This cover closes the gear case at the rear of a 12 V linear actuator and carries two gear shafts. Thrust stays inside a steel adapter; the cover takes only the adapter's twist, up to 16 N m from the brake inside it.

x runs rearward from the housing joint; (y, z) count from the screw's axis.

- Housing: 77 mm wide, z -32 to 111.5; M6 screws at (±30, 95.5), (±32, 23.5); 3 mm dowels at (±34, -4); 1 mm gasket, squeezed to 0.8.
- Bushes, 12 mm with flanges seated at x 4: (11.5, 52) and (-8.2, 35.05).
- Adapter: shoulder at x 43.5, 28 mm neck with O-ring, nut at x 50; flats 45 apart on its 49 mm body.
- Override plug, M16 x 1.5 with a 2 mm O-ring, at (11.5, 52), seated at x 39.
- Cables, 7.2 mm, at (±27, 107.9).

Stay ahead of x 58, where the customer's fork swings. IP67, mud and washing; 30,000 a year.

Many seats at different depths, 30,000 times a year and without thrust: that suits a zinc die casting with 3 mm walls. The bush seats and the adapter's bore are machined in one clamping, because the gears need the 36 mm between the screw's axis and the lower shaft to be true.

The adapter's shoulder and nut clamp a 6.5 mm thick floor. Its twist goes into two cast cheeks beside the flats. The flats are 19.4 mm wide, so 16 N m gives 16,000 / 19.4 = 825 N at their edges, which the cheeks pass straight into the rear wall.

At the joint the inner area bears on the housing metal to metal, and the gasket lies round it in a rebate 0.8 mm deep, which sets its squeeze. The lower shaft's boss stands free in the case, so 2.2 mm ribs brace it against its neighbours. The plug's O-ring seat is 1.6 mm deep and squeezes the 2 mm cord by 20%. The plug's head lies in a recess, out of the way of knocks.

The model, in CadQuery:

```python
"""Rear cover."""

import math
import cadquery as cq

DRAFT, DEEP_DRAFT, WALL = 1, 0.55, 3  # of the castings
SLOPE = math.tan(math.radians(DRAFT))
SEAM = 0.8
HALF_W, FLANK_LEAN, TOP, BOTTOM = 38, 1, 107.5, -29
CROWN, BOTTOM_CROWN = 4, 3
CORNER_R, EDGE = 16, 2
CHANNEL_Y = 27
CHANNEL_Z = 107.9
CHANNEL_R = 3.7
CHANNEL_WALL = 1.3
BACK_X, BACK_TOP_X, BACK_CROWN, SEAT_X = 47, 38.5, 1.5, 50
COVER_SCREWS = [(30, 95.5, 36, 50), (32, 23.5, 45, 60)]  # y, z, seat and length
BOSS_R = 5
RECESS_R = 6.5
DOWELS, DOWEL_D, DOWEL_L = [(-34, -4), (34, -4)], 3, 12
COVER_LANDS, GASKET_RIM = [(-20, 15.5), (31.5, 101)], 2.2  # from and to, in z
PLUG_SEAT_X = 39
PLUG_RECESS_D = 27
PLUG_THREAD = 16
PLUG_L = 9
NECK_D = 28
NUT_AF = 36
NECK_BORE, NECK_SEAL_D, O_RING_GROOVE = NECK_D + 0.06, NECK_D + 3.2, 2.7
CUP_D = 49
CUP_AF = 45
CUP_BEVEL = 3.5
CUP_FLOOR_X = 38.5
CUP_FLOOR = 5
CUP_SEAT_X = CUP_FLOOR_X + CUP_FLOOR
SECOND_PINION, SECOND_WHEEL = (1, 13, 0.25), (1, 39, -0.25)
THIRD_PINION, OUTPUT_WHEEL = (1.5, 12, 0.25), (1.5, 36, -0.25)
SHAFT_Y = 11.5
SHAFT_Z = 52
SHAFT_D = 8
BUSH_X, BUSH_L, FLANGE, RUNNING = 4, 8, 2, 0.04  # the cover's two bushes


def centres(a, b):
    return a[0] * (a[1] + b[1]) / 2


SHAFT_REACH, CLUSTER_REACH = math.hypot(SHAFT_Y, SHAFT_Z), centres(THIRD_PINION, OUTPUT_WHEEL)
CLUSTER_ANGLE = math.atan2(SHAFT_Z, SHAFT_Y) + math.acos((CLUSTER_REACH**2 + SHAFT_REACH**2 - centres(SECOND_PINION, SECOND_WHEEL) ** 2) / (2 * CLUSTER_REACH * SHAFT_REACH))
CLUSTER_Y, CLUSTER_Z = CLUSTER_REACH * math.cos(CLUSTER_ANGLE), CLUSTER_REACH * math.sin(CLUSTER_ANGLE)


def tan(degrees):
    return math.tan(math.radians(degrees))


def cone(x0, x1, y, z, r, draft=DRAFT):
    """A boss or core from x0 to x1, of radius r at x0, that grows by the draft."""
    return cq.Solid.makeCone(r, r + abs(x1 - x0) * tan(draft), abs(x1 - x0), cq.Vector(x0, y, z), cq.Vector(x1 - x0, 0, 0))


def bore(x0, x1, y, z, d):
    return cq.Solid.makeCylinder(d / 2, abs(x1 - x0), cq.Vector(x0, y, z), cq.Vector(x1 - x0, 0, 0))


def head_seal_seat(x, y, z, d):
    """The recess for an O-ring under the head of a screw of diameter d, whose hole leads inside."""
    return cone(x - SEAM, x + 1, y, z, d / 2 + 1.2, 3)


def cover_flank(crown):
    top, bottom, back = TOP + CROWN * crown, BOTTOM - BOTTOM_CROWN * crown, BACK_CROWN * crown
    high, low = (BACK_TOP_X + back, top - BACK_TOP_X * SLOPE), (BACK_X + back, bottom + BACK_X * SLOPE)
    outline = (
        cq.Workplane("XY")
        .moveTo(*high)
        .lineTo(-10, top + 10 * SLOPE)
        .lineTo(-10, bottom - 10 * SLOPE)
        .lineTo(*low)
        .threePointArc((BACK_X + back, 0), high)
        .close()
    )
    flank = cq.Face.makeFromWires(outline.val())
    return flank.fillet2D(CORNER_R, [v for v in flank.Vertices() if v.X > 0]).outerWire()


def flank_plane(inset):
    """The flank that faces -y: drafted towards the back, and leaning in at the top."""
    return cq.Plane(origin=(0, inset - HALF_W, 0), xDir=(1, SLOPE, 0), normal=(SLOPE, -1, tan(FLANK_LEAN)))


def barrel(inset=0):
    """The crowned body over a side view, from the joint towards the back."""
    sections = []
    for y, crown in ((HALF_W + 1, 0), (0, 1), (-HALF_W - 1, 0)):
        flank = cover_flank(crown)
        if inset:
            flank = flank.offset2D(-inset, "intersection")[0]
        sections.append(flank.moved(cq.Location(cq.Plane.named("XZ", (0, y, 0)))))
    side = cq.Workplane(flank_plane(inset)).rect(400, 400).extrude(50)
    return (
        cq.Workplane(obj=cq.Solid.makeLoft(sections))
        .cut(side)
        .cut(side.mirror("XZ"))
        .cut(cq.Workplane("YZ").rect(400, 400).extrude(-50))
        .faces("<Y or >Y")
        .edges("not <X")
        .chamfer(EDGE - inset / 2)
    )


def channels(grow=0):
    """The two cable channels as drawn along x, whose floors follow the top from the joint to the back."""
    widen = SEAT_X * tan(DEEP_DRAFT)
    ends = [
        cq.Wire.makeCircle(r + grow, cq.Vector(x, CHANNEL_Y, z), cq.Vector(1, 0, 0))
        for x, z, r in ((-1, CHANNEL_Z, CHANNEL_R), (SEAT_X, CHANNEL_Z - SEAT_X * SLOPE + widen, CHANNEL_R + widen))
    ]
    return cq.Workplane(obj=cq.Solid.makeLoft(ends)).mirror("XZ", union=True)


def joint_bosses():
    """y, z and radius of the bosses that stand inside the wall at the joint."""
    return [(side * y, z, BOSS_R) for y, z, _, _ in COVER_SCREWS for side in (-1, 1)] + [(y, z, DOWEL_D - 0.1) for y, z in DOWELS]


def cover_recesses():
    """The open corners in which the cover's screw heads sit."""
    y, z, seat, _ = COVER_SCREWS[0]
    recesses = cq.Workplane(obj=head_seal_seat(seat, y, z, 6))
    for y, z, seat, _ in COVER_SCREWS:
        recesses = recesses.union(
            cq.Workplane("YZ", origin=(seat, y + 6, z)).slot2D(12 + 2 * RECESS_R, 2 * RECESS_R).extrude(15, taper=-4)
        )
    return recesses.mirror("XZ", union=True)


def gear_rib(y, z):
    """A rib that braces the third pinion's boss against the boss at y and z."""
    dy, dz = y - CLUSTER_Y, z - CLUSTER_Z
    return (
        cq.Workplane(cq.Plane(origin=(BUSH_X + 1, CLUSTER_Y, CLUSTER_Z), xDir=(0, dy, dz), normal=(1, 0, 0)))
        .rect(math.hypot(dy, dz), 2.2, centered=(False, True))
        .extrude(SEAT_X - BUSH_X, taper=-0.7)
    )


def cut_all(body, tools):
    for tool in tools:
        body = body.cut(tool)
    return body


def cover_casting():
    room = barrel(WALL).cut(channels(CHANNEL_WALL))
    room = cut_all(room, [cone(0, SEAT_X, y, z, r, DEEP_DRAFT) for y, z, r in joint_bosses()])
    room = cut_all(room, [cone(seat - WALL, SEAT_X, side * y, z, RECESS_R + 2.5, 4) for y, z, seat, _ in COVER_SCREWS for side in (-1, 1)])
    y, z, *_ = COVER_SCREWS[1]
    room = cut_all(room, [
        cone(BUSH_X, SEAT_X, CLUSTER_Y, CLUSTER_Z, SHAFT_D / 2 + FLANGE + 2.5),
        cone(BUSH_X, SEAT_X, SHAFT_Y, SHAFT_Z, PLUG_THREAD / 2 + 1.3),
        gear_rib(-y, z),
        gear_rib(y, z),
        gear_rib(SHAFT_Y, SHAFT_Z),
        cone(PLUG_SEAT_X - 4, SEAT_X, SHAFT_Y, SHAFT_Z, PLUG_RECESS_D / 2 + WALL, 3),
        cone(CUP_SEAT_X, SEAT_X, 0, 0, CUP_D / 2 - CUP_BEVEL, 3),
    ])
    widen = 2 * 8 * tan(2)
    cheeks = (  # that take the brake's torque
        cq.Workplane("YZ", origin=(CUP_FLOOR_X + 1, (CUP_AF + 0.7 + 4) / 2, 0))
        .rect(4, 24)
        .workplane(offset=8)
        .rect(4 + widen, 24 + widen)
        .loft(ruled=True)
        .mirror("XZ", union=True)
    )
    room = room.cut(cheeks)

    cover = (
        barrel()
        .union(cq.Workplane(obj=cone(SEAT_X, BACK_X - 2, 0, 0, NUT_AF / 2 + 3, 10)))
        .cut(room)
        .cut(channels())
        .cut(cover_recesses())
    )
    cover = cut_all(cover, [cone(seat, 0, side * y, z, 3.2, DEEP_DRAFT) for y, z, seat, _ in COVER_SCREWS for side in (-1, 1)])
    return cut_all(cover, [
        cone(BUSH_X, PLUG_SEAT_X + 2, CLUSTER_Y, CLUSTER_Z, SHAFT_D / 2 + FLANGE - 0.4, -1),
        # the override's chamber, O-ring seat and recess
        cone(PLUG_SEAT_X, BUSH_X + BUSH_L, SHAFT_Y, SHAFT_Z, PLUG_THREAD / 2 - 1, -1.5),
        cone(PLUG_SEAT_X - 1.6, PLUG_SEAT_X, SHAFT_Y, SHAFT_Z, PLUG_THREAD / 2 + 2.6, 3),
        cone(PLUG_SEAT_X, SEAT_X, SHAFT_Y, SHAFT_Z, PLUG_RECESS_D / 2 - 0.5, 3),
    ])


def cover_lands():
    """Inside these outlines the cover bears on the housing metal to metal; the gasket lies round them."""
    lands = []
    for low, high in COVER_LANDS:
        bottom, top = (HALF_W - GASKET_RIM - z * tan(FLANK_LEAN) for z in (low, high))
        lands.append(
            cq.Workplane("YZ")
            .polyline([(-bottom, low), (bottom, low), (top, high), (-top, high)])
            .close()
            .extrude(SEAM)
        )
    return lands


# rebate for the gasket
rebate = cut_all(cq.Workplane("YZ").rect(3 * HALF_W, 3 * TOP).extrude(SEAM), cover_lands())

cover = cover_casting().cut(rebate)
cover = cut_all(cover, [bore(0, DOWEL_L / 2 + 2, y, z, DOWEL_D + RUNNING) for y, z in DOWELS])
cover = cut_all(cover, [
    bore(CUP_SEAT_X, SEAT_X, 0, 0, NECK_BORE),
    bore(CUP_SEAT_X, CUP_SEAT_X + O_RING_GROOVE, 0, 0, NECK_SEAL_D),
    bore(BUSH_X, BUSH_X + BUSH_L + 2, CLUSTER_Y, CLUSTER_Z, SHAFT_D + 2 * FLANGE),
    bore(BUSH_X, PLUG_SEAT_X, SHAFT_Y, SHAFT_Z, SHAFT_D + 2 * FLANGE),
    bore(PLUG_SEAT_X, PLUG_SEAT_X - PLUG_L - 7, SHAFT_Y, SHAFT_Z, PLUG_THREAD - 1.5),
    bore(PLUG_SEAT_X, PLUG_SEAT_X - PLUG_L - 3, SHAFT_Y, SHAFT_Z, PLUG_THREAD),  # M16 x 1.5
])

result = cover
```
